Rear wheel body for a rubber-tracked mower, 400 a year. It turns the track round at the tail and is pushed back to tension it. Datum is the wheel's axle and mid-plane. The body sits on a steel hub with a knurled 58 mm seat, 36.5 mm long between a 66 mm shoulder and a circlip; the hub holds the bearings. The track's guide horns pass on both sides, 40 mm apart. Ahead of the axle the crossbar of the tension fork leaves 92 mm. On the steepest climb the track pulls on the wheel with 2.2 kN. It runs in mud, grit and standing water, and must not rust to the hub or tear up the rubber.

Nylon suits a wheel that lives in mud: it doesn't rust, and it is kind to the rubber. At 400 a year I turn it from sawn PA6 disc, which needs no mould.

A 174 mm diameter bends the track gently and leaves 5 mm to the fork's crossbar. The tread is 36 mm wide, so it runs between the horns with 2 mm on each side. The edges have 2 mm chamfers, which lead the horns in.

The bore is 57.9 mm, a light press on the 58 mm knurled seat. Wet nylon grows and loosens that press, so the shoulder and the circlip do the holding. The 36 mm body leaves 0.5 mm in the 36.5 mm seat for swelling; whether that is enough after long soaking is to be tested. Stress is no issue: 2.2 kN over 58 × 32 mm, the length left between the bore's own 2 mm chamfers, is about 1.2 MPa in the bore.

The model, in CadQuery:

```python
"""Idler. The axle is the z axis; z = 0 is an end face, so the mid-plane lies at z = 18."""

import cadquery as cq

IDLER_R = 87
TREAD_W = 36
WHEEL_SEAT_D = 58

radius = IDLER_R

body = (
    cq.Workplane("XY")
    .circle(radius)
    .circle((WHEEL_SEAT_D - 0.1) / 2)
    .extrude(TREAD_W)
    .edges("%CIRCLE")
    .chamfer(2)
)

result = body
```
